This part closes the top of a robot's spine and reaches forward to steady a lamp turret that turns 2 mm below it; 30 are needed a year. From the turret's axis, with y forward, four posts with M5 threads end under it at (±85, -266.5) and (±35, -140), a bearing cup has a 40 mm spigot on the axis and three M4 threads on a 26 mm radius, and a two-part cap above has M4 threads at (±96, 53), (±81, -74), (±50, -254) and (±55, -174). The cap's outline is a circle of 125 mm radius joined to a spine 242 mm wide at y = -282 whose sides lean in by 20 degrees; a cable loom with its plugs rises near (0, -194), an M4 stop screw hangs at (0, -90), and the parts ahead of the posts weigh about 10 N with the plate itself.

The plate is a cantilever from the front posts, and the 2 mm gap to the turret decides its thickness. Bending happens mainly over the 66 mm between those posts and the nearest screws of the cap's front part. There, 10 N at a mean lever of 107 mm tilts a 4 mm plate by about 0.0015 rad, so its front edge, 232 mm away, sinks 0.35 mm. Stiffness goes with the cube of thickness, and a 2 mm plate would use up the gap.

For the same reason, the screws that lie above the turret are countersunk from below. The stop screw alone keeps its head, because the turret must meet it. The rear cap screws lie outside the turret's circle and have plain 4.5 mm holes.

The outline follows the cap, with a 40 mm blend at the waist that widens the narrowest section. A 40.3 mm hole centres the bearing cup, and a 70 mm hole lets the loom and its plugs through.

It is flat 5052-H32 aluminium: laser-cut, countersunk, tapped and powder coated.

The model, in build123d:

```python
"""Top plate. The turret's axis stands at y = 69, so every y here is 69 more than in the brief; the underside is z = 0."""

import math
from build123d import *

WALL = 3
PLAY = 0.3
BACK_Y = -213
BACK_X = 121
SIDE_LEAN = 20
TOP_T = 4
CAP_BLEND = 40
REAR_POSTS, FRONT_POSTS = [(85, -197.5), (-85, -197.5)], [(35, -71), (-35, -71)]
NOSE_BOSSES, TAIL_BOSSES = [(96, 122), (-96, 122), (81, -5), (-81, -5)], [(50, -185), (-50, -185), (55, -105), (-55, -105)]
TOP_WAY, TOP_WAY_D = (0, -125), 70
TURRET_Y = 69
TURRET_R = 125
CUP_SPIGOT_D = 40
CUP_BOLT_R = 26
END_STOP_R = 90
CLEAR = {3: 3.4, 4: 4.5, 5: 5.5, 6: 6.6, 8: 9}
SUNK_HEAD = 2.24
DOWN = (Align.CENTER, Align.CENTER, Align.MAX)
FLIP = Rot(0, 180, 0)
CUT = Mode.SUBTRACT


def ring(radius, bearings):
    return [(radius * math.sin(math.radians(b)), radius * math.cos(math.radians(b))) for b in bearings]


def around(centres, pattern):
    return [(x + dx, y + dy) for x, y in centres for dx, dy in pattern]


def under(points, z):
    return [Pos(x, y, z) * FLIP for x, y in points]


def bore(places, d, depth):
    """Holes in the part being built, down the -z of each place."""
    with Locations(*places):
        Cylinder(d / 2, depth, align=DOWN, mode=CUT)


def sink(places, thread, depth):
    """Countersunk holes for ISO 10642 screws."""
    bore(places, CLEAR[thread], depth)
    with Locations(*places):
        Cone(thread / 2, SUNK_HEAD * thread / 2, (SUNK_HEAD - 1) * thread / 2, align=DOWN, mode=CUT)


def pierce(points, d):
    """Round holes in the sketch being drawn."""
    with Locations(*points):
        Circle(d / 2, mode=CUT)


def mirrored(half):
    """An outline from its right half."""
    return [*half, *((-x, y) for x, y in reversed(half))]


CUP_BOLTS = ring(CUP_BOLT_R, range(0, 360, 120))
FIXED_STOP = (0, TURRET_Y - END_STOP_R)


def spine_outline(inset, front_y, z=0):
    lean = math.radians(SIDE_LEAN)
    corners = [(BACK_X - (y - BACK_Y) * math.tan(lean) - inset / math.cos(lean), y) for y in (BACK_Y + inset, front_y)]
    with BuildSketch(Plane.XY.offset(z)) as outline:
        Polygon(*mirrored(corners), align=None)
    return outline.sketch


def keyhole(inset, z=0):
    with BuildSketch(Plane.XY.offset(z)) as outline:
        add(spine_outline(inset, 0))
        with Locations((0, TURRET_Y)):
            Circle(TURRET_R - inset)
        fillet(outline.vertices().group_by(Axis.Y)[1], CAP_BLEND + inset)
        fillet(outline.vertices().group_by(Axis.Y)[0], WALL + 1 - inset)
    return outline.sketch


with BuildPart() as plate:
    with BuildSketch():
        add(keyhole(0))
        pierce([(0, TURRET_Y)], CUP_SPIGOT_D + PLAY)
        pierce([TOP_WAY], TOP_WAY_D)
        pierce(REAR_POSTS + FRONT_POSTS, CLEAR[5])
        pierce(TAIL_BOSSES, CLEAR[4])
        pierce([FIXED_STOP], 4)
    extrude(amount=TOP_T)
    sink(under(NOSE_BOSSES + around([(0, TURRET_Y)], CUP_BOLTS), 0), 4, TOP_T)

result = plate.part
```
